This arm joins a quadcopter's left rotor frame to its body and carries the motor leads inside.

Measure along the arm's axis from where it crosses the axis of the 6 mm side tube, 12° off square. Both clamps have 6.0 mm seats.

- Outer clamp: ends at 11.3 mm. Its 3.16 mm peg crosses the axis squarely at 8.2 mm.
- Body clamp: starts at 28.5 mm, with room for the arm up to 41 mm. Its 3.16 mm peg crosses at 34.8 mm, leaning 40.2° from square with its upper end toward the body.
- Seen along the axis, the outer peg's upper end is turned 10.4° toward the nose from the body peg's.

Four 0.7 mm leads pass the pegs, two a side, and a plug of 3.7 × 2.8 mm must go through before the pegs are in.

A hard landing puts 0.16 N m on it at the body peg and must leave it straight. In a 1 m fall it may bend but not snap. Make 100,000 a year, as light as you can.

The clamps fix the outside at 6 mm, and the leads want a large bore. Aluminium tube, 6063-T6 with a 0.5 mm wall, gives a 5.0 mm bore: 0.92 mm beside each peg for a 0.7 mm lead, and room for the plug. It is sawn and drilled from stock, and bends before it snaps.

Square cuts at 3.9 and 40.3 mm make it 36.4 mm long. At the outer end the nearest corner clears the side tube by 3.9 cos 12° − 3 sin 12° − 3 = 0.19 mm. At the body end, 0.9 mm of metal is left beyond the slanting hole.

Both cross holes are 3.2 mm, so the pegs locate the arm and take its twist. The holes cost strength: at worst the section modulus falls from 11 to about 3.9 mm³. Even if that section took the hard landing's full moment, it would see 160 / 3.9 = 41 MPa, against a yield of about 170.

The model, in CadQuery:

```python
"""Arm tube left."""

import math
import cadquery as cq

ROTOR_X = 44
TUBE_Z = 26.8
TUBE_D, TUBE_WALL = 6, 0.5
CROSS_HOLE_D = 3.2
ARM_RISE, ARM_SWEEP = 41.3, 12  # degrees
ARM_Y = 2.2  # where the arm's axis meets the side tube's
ARM_FROM, ARM_TO = 3.9, 40.3  # ends of the arm tube along its axis
BRANCH_SCREW = 8.2
SOCKET_SCREW = 34.8
sin = lambda degrees: math.sin(math.radians(degrees))
cos = lambda degrees: math.cos(math.radians(degrees))
ARM_WAY = cq.Vector(-cos(ARM_SWEEP) * cos(ARM_RISE), -sin(ARM_SWEEP), cos(ARM_SWEEP) * sin(ARM_RISE))
ARM = cq.Plane((ROTOR_X, ARM_Y, TUBE_Z), xDir=cq.Vector(0, 0, 1).cross(ARM_WAY), normal=ARM_WAY)  # the left arm: z along it, x level


def tube(start, end):
    return (
        cq.Workplane("XY")
        .workplane(offset=start)
        .circle(TUBE_D / 2)
        .circle(TUBE_D / 2 - TUBE_WALL)
        .extrude(end - start)
    )


def arm_tube_holes():
    ways = [ARM.toLocalCoords(ARM.origin + way) for way in (cq.Vector(sin(ARM_RISE), 0, cos(ARM_RISE)), cq.Vector(0, 0, 1))]
    return [(cq.Vector(0, 0, at), way) for at, way in zip((BRANCH_SCREW, SOCKET_SCREW), ways)]


made = tube(ARM_FROM, ARM_TO)
for at, way in arm_tube_holes():
    made = made.cut(
        cq.Workplane(cq.Plane(at, normal=way))
        .circle(CROSS_HOLE_D / 2)
        .extrude(1.2 * TUBE_D, both=True)
    )

result = made
```
